- Carries a target-lifting box on a narrow moving carriage; 200 a year, outdoors.
- Datum: middle of the box's floor, x along the track.
- Box: 336 × 336 mm, flat floor, 12 mm radius along its lower edges; M8 screws at x = −120 and 10, y = ±96.
- Carriage: four 18 mm spacers over M6 threads at x = −110 and 60, y = ±30. The box lies flat over these screws.
- From x = 45 forward, bearing plates stand on both side walls, from 18 mm above the floor.
- Worst load: the carriage runs into its end stop at 85 m/s² on average, twice that at the peak. Box and raised target weigh about 14 kg, with their centre 150 mm up.

The end stop decides the thickness. On average, 14 × 85 × 0.15 = 179 N·m tips the box. Over 130 mm between its screw rows that is 1,380 N, or 690 N on each screw. Each stands 66 mm outside the carriage's screw row. Taking 100 mm of plate width, 6 mm gives 690 × 66 / 600 = 76 MPa, and about 150 at the peak. 5052-H32 yields near 190. At 3 mm the stress would be four times as high.

So I use 6 mm 5052 sheet, laser-cut, bent and painted. Both sides turn up 36 mm, with 1 mm of play to the box, and locate it. The bends have a 9 mm inside radius, inside the box's 12 mm edge. The upturned sides stop at x = 40, short of the bearing plates. From there a tapering tongue runs to x = 110 to reach the front carriage screws.

The holes for all four carriage screws are countersunk, so the box lies flat.

CAD program (CadQuery, mm):

```python
"""Holder plate. z = 0 is its underside, 6 mm below the middle of the box's floor."""

import cadquery as cq

SIDES = (1, -1)
CLEAR = {3: 3.2, 5: 5.5, 6: 6.6, 8: 9, 10: 11}  # clearance hole for each screw
PLATE_T = 6
PLATE_HOLES = (-110, 60)
PLATE_GAUGE = 30
PLATE_SINK = 13.6
HOLDER_BOX = (336, 336)
HOLDER_FIXINGS = [(x, s * 96) for x in (-120, 10) for s in SIDES]

PLATE_SCREWS = [(x, s * PLATE_GAUGE) for x in PLATE_HOLES for s in SIDES]

y, t, front = HOLDER_BOX[1] / 2 + 1 + PLATE_T / 2, PLATE_T, -HOLDER_BOX[0] / 2

# The bent sheet: a channel with an inside radius of 9
inside = (
    cq.Workplane("XY", origin=(front, 0, t))
    .box(208, 2 * y - t, 36 - t, centered=(False, True, False))
    .edges("|X and <Z")
    .fillet(9)
)
channel = (
    cq.Workplane("XY", origin=(front, 0, 0))
    .box(208, 2 * y + t, 36, centered=(False, True, False))
    .edges("|X and <Z")
    .fillet(9 + t)
    .cut(inside)
)

tongue = (
    cq.Workplane("XY")
    .polyline([(0, -y + 24), (110, -y + 60), (110, y - 60), (0, y - 24)])
    .close()
    .extrude(t)
)

result = (
    channel.union(tongue)
    .copyWorkplane(cq.Workplane("XY", origin=(0, 0, t)))
    .pushPoints(PLATE_SCREWS)
    .cskHole(CLEAR[6], PLATE_SINK, 90)
    .copyWorkplane(cq.Workplane("XY", origin=(0, 0, t)))
    .pushPoints(HOLDER_FIXINGS)
    .hole(CLEAR[8])
)
```
